Once a divider is assembled, its nut must not come off the screw. Design the stop that goes on the screw's end, 4,000 a year, fitted last with a hand press.

From the end of the thread, which is our zero, the screw carries on as a spigot 2.2 mm long. Its first 0.8 mm is a groove 1.6 mm in diameter; the rest is 2.0 mm. The thread itself is 2.845 mm across. The nut's bore is 2.25 mm inside its thread, and its mouth is countersunk to 3.4 mm.

The legs have their own stop before the nut arrives, so only light finger effort reaches this piece. It ends up in pockets and under fingertips, so nothing may be sharp.

A ball has no edge to catch a finger or a pocket, and 4.3 mm is well over the nut's bore, so the nut cannot pass.

It is drilled blind, 2.1 mm wide, to slip over the 2.0 mm spigot. The hole is 2.6 mm deep for a 2.2 mm spigot, so the ball seats on the end of the thread and not on the bottom of the hole.

Towards the nut it has a short sleeve, whose mouth is 2.4 mm from the ball's centre. Crimping closes the last 0.8 mm of it into the 1.6 mm groove and leaves it 3 mm across outside. The nut's countersunk mouth meets this sleeve first.

Because the sleeve must fold in without cracking, I turn the ball from soft C10C and not from leaded steel. It is polished before fitting.

CAD program (CadQuery, mm):

```python
"""Ball. Its sleeve is crimped into the spigot's groove, and stops the nut.

The origin is the ball's centre, 2.4 mm beyond the end of the thread; +Z points away from the nut.
"""

import cadquery as cq

DRILL_POINT = 0.3  # of the drill's diameter
BALL_D = 4.3
SLEEVE_D, BALL_MOUTH = 3, 2.4  # the ball's sleeve as crimped, and its end from the centre
GROOVE_D, GROOVE_L = 1.6, 0.8  # at the spigot's root
BALL_HOLE, BALL_DEPTH = 2.1, 2.6

sleeve = cq.Workplane("XY").circle(SLEEVE_D / 2).extrude(-BALL_MOUTH)

hole_end = BALL_DEPTH - BALL_MOUTH
bore = (
    cq.Workplane("XZ")
    .polyline([
        (0, -BALL_MOUTH),
        (GROOVE_D / 2, -BALL_MOUTH),
        (GROOVE_D / 2, GROOVE_L - BALL_MOUTH),
        (BALL_HOLE / 2, GROOVE_L - BALL_MOUTH),
        (BALL_HOLE / 2, hole_end),
        (0, hole_end + DRILL_POINT * BALL_HOLE),
    ])
    .close()
    .revolve(360, (0, 0, 0), (0, 1, 0))
)

ball = cq.Workplane("XY").sphere(BALL_D / 2).union(sleeve).cut(bore)

result = ball
```
